- Moving block of a torch lifter: runs on two upright rods, is driven by a screw and carries the torch on a flat bar.
- Datum: x from the lifter's middle, y from its back (front is negative).
- Rods: 10 mm, at x ±26, y -22, with plain sintered bronze bushes 16 mm across and 30 mm long.
- Screw: 10 mm, at (8, -39). Its nut has a 25 x 5 mm flange, a 14 mm body that reaches 15 mm below it, and two M3 threads 19.5 mm apart in y.
- Torch bar: 28 x 8 mm, centred at x -22, screwed on from the front with two M4 screws 14 mm apart.
- Limit switches at the middle of the back: levers reach 12.7 mm to either side and must be pressed to 9.2 mm. Their wires and the motor's lead run between them and the block, out to y -21.8.
- Room: x ±38.5, y -10 to -58.5, 130 mm high, for 100 mm of travel.
- Load: 280 N upward at the nozzle, y -145, in a crash.
- 300 a year.

A space 130 mm high with 100 mm of travel leaves exactly 30 mm for the block, which is also the length of the bushes. They fill its full height, and that matters: in a crash 280 N act 106 mm in front of the screw, a moment of 30 N m. Shared by two bushes, it gives an edge pressure of 6 x 15,000 / (10 x 30²) = 10 MPa.

The block is milled from 6061 and measures 74 x 44 mm. Both bush seats are bored to 16 H7 in one setting, with 3 mm of wall outside them. A standard sintered bush is itself 0.03 to 0.05 mm over 16 mm, which gives a press of 0.01 to 0.05 mm. In seats bored 0.03 mm under size the press would be 0.06 to 0.08 mm and could close the bore on the rod.

The nut drops into a stepped pocket from above and is held by two M3 screws from below. Its pocket is 0.4 mm wider than the nut, so the nut can settle on the screw before it is tightened.

On the left the front is stepped back to y -48, so that the 8 mm bar stays inside the cover. A notch in the back, 18.4 mm wide, has flanks that press the switch levers; no separate cams are needed.

The part in FreeCAD (millimetres):

```python
"""Slide."""

import FreeCAD as App
import Part
from FreeCAD import Vector

BACK = Vector(0, 1, 0)
UP = Vector(0, 0, 1)
DOWN = Vector(0, 0, -1)
SIDES = (-1, 1)
LEAD_IN = 0.5
PITCH = {2: 0.4, 3: 0.5, 4: 0.7, 5: 0.8, 6: 1, 8: 1.25, 12: 1.5, 16: 1, 20: 1, 22: 1}
CLEAR = {2: 2.4, 3: 3.4, 4: 4.5, 5: 5.5, 6: 6.6, 8: 9}
M3_CBORE = (6, 3.5)
ROD_X = 26
ROD_Y = -22
BUSH = (16, 30)
SCREW_AT = (8, -39)
SCREW_D = 10
NUT_BODY, NUT_FLANGE, NUT_SCREWS = (14, 20), (25, 5), 19.5
SLIDE_W = 74
SLIDE_Y = (-55, -11)
SLIDE_H = 30
SLIDE_NOTCH = 12
DRAWBAR_X = -22
DRAWBAR_Y = -48
DRAWBAR_W = 28
DRAWBAR_SCREWS = (8, 22)
SWITCH_PRESSED = 9.2


def drilled(at, along, d, depth):
    return Part.makeCylinder(d / 2, depth, at, along)


def tapped(m, at, along, deep):
    """A thread of size m, drilled two pitches deeper."""
    pitch = PITCH[m]
    d = round(m - pitch + 0.01, 1)
    thread = drilled(at, along, m, deep)
    core = drilled(at + along * deep, along, d, 2 * pitch)
    tip = Part.makeCone(d / 2, 0, 0.3 * d, at + along * (deep + 2 * pitch), along)
    return thread.multiFuse([core, tip])


def seat(d, at, along, depth):
    """A bored seat with a flat floor and a lead-in."""
    lead_in = Part.makeCone(d / 2 + LEAD_IN, d / 2, LEAD_IN, at, along)
    return drilled(at, along, d, depth).fuse(lead_in)


def near(shape, points):
    """The upright edges of the slide that stand at the given points."""
    middles = [Vector(x, y, SLIDE_H / 2) for x, y in points]
    return [e for e in shape.Edges if any(e.CenterOfMass.distanceToPoint(p) < 0.01 for p in middles)]


RODS = [(s * ROD_X, ROD_Y) for s in SIDES]
DRAWBAR_EDGE = DRAWBAR_X + DRAWBAR_W / 2
NUT_POSTS = [(SCREW_AT[0], SCREW_AT[1] + s * NUT_SCREWS / 2) for s in SIDES]
SCREW_TOP = Vector(*SCREW_AT, SLIDE_H)
SLIDE_HOLES = [*[seat(BUSH[0], Vector(*p, SLIDE_H), DOWN, SLIDE_H) for p in RODS],  # H7: the bushes are oversize and bring the press
               drilled(SCREW_TOP, DOWN, SCREW_D + 1, SLIDE_H),
               drilled(SCREW_TOP, DOWN, NUT_FLANGE[0] + 0.4, NUT_FLANGE[1] + 0.5),
               drilled(SCREW_TOP, DOWN, NUT_BODY[0] + 0.4, NUT_BODY[1] + 1),
               *[h for p in NUT_POSTS for h in (drilled(Vector(*p, SLIDE_H), DOWN, CLEAR[3], SLIDE_H), drilled(Vector(*p, 0), UP, *M3_CBORE))],
               *[tapped(4, Vector(DRAWBAR_X, DRAWBAR_Y, z), BACK, 10) for z in DRAWBAR_SCREWS]]


def slide_body():
    half, (front, back) = SLIDE_W / 2, SLIDE_Y
    step = [(DRAWBAR_EDGE + 2.5, DRAWBAR_Y), (DRAWBAR_EDGE + 2.5 + DRAWBAR_Y - front, front)]
    points = [(-half, back), (-half, DRAWBAR_Y), *step, (half, front), (half, back)]
    plan = Part.makePolygon([Vector(x, y, 0) for x, y in [*points, points[0]]])
    body = Part.Face(plan).extrude(UP * SLIDE_H)
    body = body.makeFillet(5.5, near(body, step))
    # the flanks of this notch press the limit switches
    notch = Part.makeBox(2 * SWITCH_PRESSED, 2 * SLIDE_NOTCH, SLIDE_H, Vector(-SWITCH_PRESSED, back - SLIDE_NOTCH, 0))
    corners = [(s * SWITCH_PRESSED, back - SLIDE_NOTCH) for s in SIDES]
    notch = notch.makeFillet(5.5, near(notch, corners))
    return body.cut(notch)


slide = slide_body()
for hole in SLIDE_HOLES:
    slide = slide.cut(hole)

result = slide
Part.show(result)
```
